A camera head has a two-piece domed cover on its right side, and this bracket holds it to the frame inside. Measure from the head's middle plane outwards and from its tilt axis forwards and up. The frame offers a vertical face 118.5 mm out, with M4 threads 48 mm below the axis, 46 and 99 mm ahead. The face itself is a 3.5 mm nylon tab with clearance holes, and the threads are in the 6 mm aluminium plate behind it.

The cover's upper and lower halves clamp the bracket between their bosses, with the upper half's bosses resting at axis height. Their 2.9 mm screws pass upwards at three places: 145 mm out and 112 ahead, 146 out and 42 ahead, and 127 out and 50 behind. Just below axis height the cover's inside wall stands about 149 mm out at 117 ahead, 150.3 at 42 ahead and 134.6 at 45 behind.

A rearward push of 100 N on the cover, up to 87 mm above the axis, is the worst load. It is dry inside. We build 120 heads a year.

One vertical face and one level one, at right angles: that is a single bend in sheet. I use 2 mm 5052-H32, laser cut and bent, so there is no tool to pay for at 120 a year.

The vertical flange is 72 mm long and hangs 55 mm down to take both M4 screws, through 5 mm holes. The push acts about 27 mm outboard of it, which makes 2.7 N m. The screws are 53 mm apart, so each sees about 50 N from that. The push can also act 135 mm above them, which puts about 250 N across each, still little for an M4.

The level part has its top at axis height and reaches out to 150 mm, with three 3.4 mm holes for the cover's screws. Behind the flange it runs on as a narrowing tail to the rear screw. That tail is stiff against the rearward push, which lies in its plane, but springy up and down. There it only locates the light cover.

The model, in FreeCAD:

```python
"""Right shelf."""

import math

import FreeCAD as App
import Part
from FreeCAD import Vector

SIDE_SCREWS = [(145, -112), (146, -42), (127, 50)]
CARRIER_X = 109
CARRIER_T = 6
CARRIER_SHELL_SCREWS = [(y, z) for z in (-48, 48) for y in (-99, -46)]
TAB_Y = (-110, -38)
TAB_T = 3.5
SHELF_X, SHELF_DROP = CARRIER_X + CARRIER_T + TAB_T, 55
SHEET_T = 2
CLEAR = {2.5: 2.9, 3: 3.4, 4: 4.5, 5: 5.5, 6: 6.6, 8: 9}
DOWN = Vector(0, 0, -1)


def on_x(points, x):
    return [Vector(x, y, z) for y, z in points]


def holes(shape, spots, way, d, depth):
    return shape.cut([Part.makeCylinder(d / 2, depth, spot, way) for spot in spots])


def shelf_plate(side):
    """The level part of a shelf, from where its bend ends."""
    x = SHELF_X + 2 * SHEET_T
    corners = [(x, TAB_Y[0]), (x + 12, TAB_Y[0]), (x + 12, -117), (148, -117), (150, -42), (134.2, 45), (129.6, 55), (x, 55), (x, 42), (x + 1, 40), (x + 1, TAB_Y[1]), (x, TAB_Y[1])]
    points = [Vector(side * u, y, 0) for u, y in corners]
    plate = Part.Face(Part.makePolygon(points + points[:1])).extrude(DOWN * SHEET_T)
    screws = [Vector(side * u, y, 0) for u, y in SIDE_SCREWS]
    return holes(plate, screws, DOWN, CLEAR[3], SHEET_T)


def shelf_tab(side):
    """The upright part of a shelf, with its bend."""
    outer, inner = 2 * SHEET_T, SHEET_T  # bend radii

    def at(x, z):
        return Vector(side * (SHELF_X + x), TAB_Y[0], z)

    def on_bend(r):
        c = r * math.sqrt(0.5)
        return at(outer - c, c - outer)

    profile = Part.Wire([
        Part.LineSegment(at(0, -SHELF_DROP), at(0, -outer)).toShape(),
        Part.Arc(at(0, -outer), on_bend(outer), at(outer, 0)).toShape(),
        Part.LineSegment(at(outer, 0), at(outer, -SHEET_T)).toShape(),
        Part.Arc(at(outer, -SHEET_T), on_bend(inner), at(SHEET_T, -outer)).toShape(),
        Part.LineSegment(at(SHEET_T, -outer), at(SHEET_T, -SHELF_DROP)).toShape(),
        Part.LineSegment(at(SHEET_T, -SHELF_DROP), at(0, -SHELF_DROP)).toShape(),
    ])
    return Part.Face(profile).extrude(Vector(0, TAB_Y[1] - TAB_Y[0], 0))


side = -1

bracket = shelf_plate(side).fuse(shelf_tab(side)).removeSplitter()
bracket = holes(bracket, on_x(CARRIER_SHELL_SCREWS[:2], side * SHELF_X), Vector(side, 0, 0), 5, SHEET_T)

result = bracket
Part.show(result)
```
